The base and rear wall of a 12.6 kg benchtop centrifuge; everything else mounts on it. Millimetres: x from the centre plane, y rearward, z from the bench. The rotor axis is at y 65.

- Four feet, M4, 10 high: (±98, −128), (±116, 148).
- Motor mounts, M6: three on radius 62 round the axis. Guard ring feet, M5: four on radius 122.
- Main board, M3: x −99, 0, 99; y −144, −68. Brake resistor, two M3.
- Plastic housing, open at the rear (y 175), deck underside at z 180.5. M4 side screws at (y, z) (−53, 20), (121, 20), (162, 105). 270 wide inside at the lower rear, closing in 2.3° forward, 0.9° upward.
- Rear wall: inlet 27.5 x 47.5 at (−103, 55), with an M3 screw 20 to either side of its centre; hinge screws, M4, x ±100.5, z 154 and 171, pulled with 280 N; guard tie, M5, z 165; 10 mm plug at (−108, 100).
- Earth studs, M4: on the base at (−55, −5); on the rear wall at (x, z) (−74, 105) and (−67.5, 125).
- Clips for the leads, M4: screws in the base at (±107.5, 15) and (±18.5, −28); a stud on the rear wall at (x, z) (−58, 165).
- Cooling air enters from below.
- 2,000 a year.

One laser-cut blank of 2 mm S355, bent on a brake and zinc-plated, makes both base and rear wall. The single bend between them replaces a joint, and no press tool is needed for 2,000 a year.

An M4 thread in 2 mm of steel would hold under three turns, so the M4 places are 5.4 mm holes for clinch nuts. Those for the main board and resistor are 4.2 mm. The M4 studs are pressed into 4 mm holes.

The housing's side screws land on bent tabs. Two short ones rise from each side of the base, and a 130 mm flange runs down each side of the rear wall, which it also stiffens against the pull of the hinges. The tabs are bent to 89.1° and the flanges to 87.7°, so that they lie flat on the leaning walls. All bends have a 2 mm inner radius, and reliefs free the ends of the tabs.

Nine slots of 4 x 40 mm let air in just ahead of the motor, and five of 2 x 40 mm at one end of the main board.

CAD program (build123d, mm):

```python
"""Chassis."""

from math import cos, radians, sin, tan
from build123d import *

HALF_W = 138.5
REAR = 175
SKIRT = 5
WALL = 3.5
SPLAY, LEAN = 2.3, 0.9  # the sides close in toward the front and toward the top
PLANS = [  # height; where the side turns in, radius; front corner, radius; bow of the front, radius
    (SKIRT, -103, 180, (112.5, -156), 9, -156.5, 15000),
    (55, -112, 150, (113.5, -159.5), 14, -164, 2200),
    (230, -135, 40, (119, -163.5), 24, -173.5, 1000),
]
SIDE_SCREWS = [(-53, 20), (121, 20), (162, 105)]
AXIS_Y = 65  # of the rotor and its motor
SHEET, FOOT_H = 2, 10
SETBACK = 2 * SHEET  # bends have an inner radius of one thickness
BASE_TOP, REAR_TOP, REAR_HALF, REAR_FLANGE, TAB_W = FOOT_H + SHEET, 180, 133, 130, 24
FEET = [(s * x, y) for s in (-1, 1) for x, y in ((98, -128), (116, 148))]
AIR_SLOTS = {4: [(x, AXIS_Y - 66) for x in range(-32, 33, 8)], 2: [(x, -95) for x in range(-106, -81, 6)]}  # by width; none lies under a live part
INLET_AT, EARTH_AT, BOND_AT, PLUG_AT = (-103, 55), (-74, 105), (-67.5, 125), (-108, 100)  # (x, z) on the rear wall
RESISTOR_AT, RESISTOR_R = 45, 72  # round the rotor's axis, where no hand reaches the hot base
BASE_STUD = (-55, -5)
CLINCH_D = 5.4
CLINCH_M3_D = 4.2
CLIP_EYE = 10.5
CLIPS = {"mains": (-118, 15, 1), "brake": (118, 15, -1), "motor": (8, -28, 1), "sensor": (-8, -28, -1)}  # the leads' place on the base, the screw's side
BOND_CLIPS = [(-62.5, 123), (-58, 165)]
CLIP_SCREWS = [(x + side * CLIP_EYE, y) for x, y, side in CLIPS.values()]
INLET_CUT = (27.5, 47.5)
INLET_SCREWS = [(-20, 0), (20, 0)]
RESISTOR_HOLES = [(-10.7, -19.8), (10.7, 19.8)]
BRACKET_SCREWS = (154, 171)
HINGE_X = 100.5
RING_R = 101
RING_T = 5
RING_TIE = 165
RING_FEET = (45, 135, 225, 315)
RING_SCREW = 16
MOUNT_R = 62
MOUNTS = [(MOUNT_R * cos(radians(a)), MOUNT_R * sin(radians(a))) for a in (90, 210, 330)]
MAIN_AT = (0, -106)
MAIN_SCREWS = [(x, y) for x in (-99, 0, 99) for y in (-38, 38)]
HANG = (Align.CENTER, Align.CENTER, Align.MAX)
REAR_IN = Plane((0, REAR - SHEET, 0), x_dir=(1, 0, 0), z_dir=(0, -1, 0))


def side_x(y, z):
    return HALF_W - (REAR - y) * tan(radians(SPLAY)) - (z - SKIRT) * tan(radians(LEAN))


def side_plane(s, y, z):
    """The outer face of the right (s = 1) or left wall at a place."""
    return Plane((s * side_x(y, z), y, z), z_dir=(s, -tan(radians(SPLAY)), tan(radians(LEAN))))


def rounded(*corners):
    """Adds to the open sketch a polygon from corners (x, y), or (x, y, fillet)."""
    face = Face(Wire.make_polygon([c[:2] for c in corners]))
    for x, y, r in (c for c in corners if len(c) > 2):
        face = face.fillet_2d(r, [face.vertices().sort_by_distance((x, y))[0]])
    add(face if face.normal_at().Z > 0 else -face)


def both_sides(right):
    """The corners of an outline from those of its right half."""
    return [*right, *[(-x, *rest) for x, *rest in reversed(right) if x]]


def plan(row, inset=0):
    """The housing's outline at one height."""
    z, turn_y, turn_r, corner, corner_r, bow_y, bow_r = row
    with BuildSketch() as outline:
        rounded(*both_sides([(side_x(REAR + 20, z), REAR + 20), (side_x(turn_y, z), turn_y, turn_r), (*corner, corner_r), (0, bow_y, bow_r)]))
        if inset:
            offset(amount=-inset)
    return Pos(0, 0, z) * outline.face()


def flange(corner, inward, up, width, height, between=90, foot=SETBACK + 4, t=SHEET):
    """A bent leg and the foot that it rises from. corner: where their outer faces meet; between: their angle."""
    way, half = Vector(cos(radians(between)), sin(radians(between))), tan(radians(between / 2))
    with BuildPart() as leg:
        with BuildSketch(Plane(corner, x_dir=inward, z_dir=Vector(inward).cross(Vector(up)))):
            tip = way * height
            rounded((foot, 0), (0, 0, 2 * t), (tip.X, tip.Y), (tip.X + t * way.Y, tip.Y - t * way.X), (t / half, t, t), (foot, t))
        extrude(amount=width / 2, both=True)
    return leg.part


def around(angles, r, z=0):
    """Places round the rotor's axis, their x pointing outward."""
    return [Pos(0, AXIS_Y, z) * Rot(0, 0, a) * Pos(r, 0) for a in angles]


def moved(places, dx, dy):
    return [(x + dx, y + dy) for x, y in places]


RING_ANCHORS = [(p.position.X, p.position.Y) for p in around(RING_FEET, RING_R + RING_T + RING_SCREW)]
HINGE_SCREWS = [(s * HINGE_X, z) for s in (-1, 1) for z in BRACKET_SCREWS]
RESISTOR = around([RESISTOR_AT], RESISTOR_R, BASE_TOP)[0] * Rot(0, 0, 180)
RESISTOR_NUTS = [tuple((RESISTOR * Pos(*at)).position)[:2] for at in RESISTOR_HOLES]

tabs = []
for s in (-1, 1):
    for y, z in SIDE_SCREWS[:2]:
        tabs.append(((s * (side_x(y, FOOT_H) - WALL), y, FOOT_H), (-s, tan(radians(SPLAY)), 0), (0, 0, 1), TAB_W, 2 * (z - FOOT_H)))
    z = REAR_TOP - 1 - REAR_FLANGE / 2
    tabs.append(((s * (side_x(REAR, z) - WALL), REAR, z), (-s, 0, -tan(radians(LEAN))), (0, -1, 0), REAR_FLANGE, REAR - SIDE_SCREWS[2][0] + 10))
with BuildPart() as chassis:
    with BuildSketch(Plane.XY.offset(FOOT_H)):
        add(Pos(0, 0, -SKIRT) * plan(PLANS[0], WALL + 1))
        with Locations((0, REAR - SETBACK)):
            Rectangle(2 * REAR_HALF, 400, align=(Align.CENTER, Align.MAX), mode=Mode.INTERSECT)
        for width, places in AIR_SLOTS.items():
            with Locations(*places):
                SlotOverall(40, width, rotation=90, mode=Mode.SUBTRACT)
        for d, places in ((CLINCH_D, FEET + CLIP_SCREWS), (4, [BASE_STUD]), (5.5, RING_ANCHORS), (6.6, moved(MOUNTS, 0, AXIS_Y)), (CLINCH_M3_D, moved(MAIN_SCREWS, *MAIN_AT) + RESISTOR_NUTS)):
            with Locations(*places):
                Circle(d / 2, mode=Mode.SUBTRACT)
    extrude(amount=SHEET)
    add(flange((0, REAR, FOOT_H), (0, -1, 0), (0, 0, 1), 2 * REAR_HALF, 10))
    with BuildSketch(REAR_IN):
        top = side_x(REAR, REAR_TOP) - WALL - 1.5
        rounded((-REAR_HALF, FOOT_H + 10), (REAR_HALF, FOOT_H + 10), (top, REAR_TOP, 2), (-top, REAR_TOP, 2))
        with Locations(INLET_AT):
            RectangleRounded(*INLET_CUT, 2, mode=Mode.SUBTRACT)
        for d, places in ((3.4, moved(INLET_SCREWS, *INLET_AT)), (4, [EARTH_AT, BOND_AT, BOND_CLIPS[1]]), (CLINCH_D, HINGE_SCREWS), (5.5, [(0, RING_TIE)]), (10, [PLUG_AT])):
            with Locations(*places):
                Circle(d / 2, mode=Mode.SUBTRACT)
    extrude(amount=-SHEET)
    for corner, inward, up, width, height in tabs:
        with BuildSketch(Plane(corner, x_dir=inward, z_dir=up)):  # bend reliefs
            RectangleRounded(2 * (SETBACK + 2), width + 2 * SHEET, 0.9)
        extrude(amount=SHEET, mode=Mode.SUBTRACT)
        add(flange(corner, inward, up, width, height, 90 - (LEAN if up[2] else SPLAY)))
    with Locations(*[side_plane(s, y, z) for s in (-1, 1) for y, z in SIDE_SCREWS]):
        Cylinder(CLINCH_D / 2, WALL + SHEET + 1, align=HANG, mode=Mode.SUBTRACT)

result = chassis.part
```
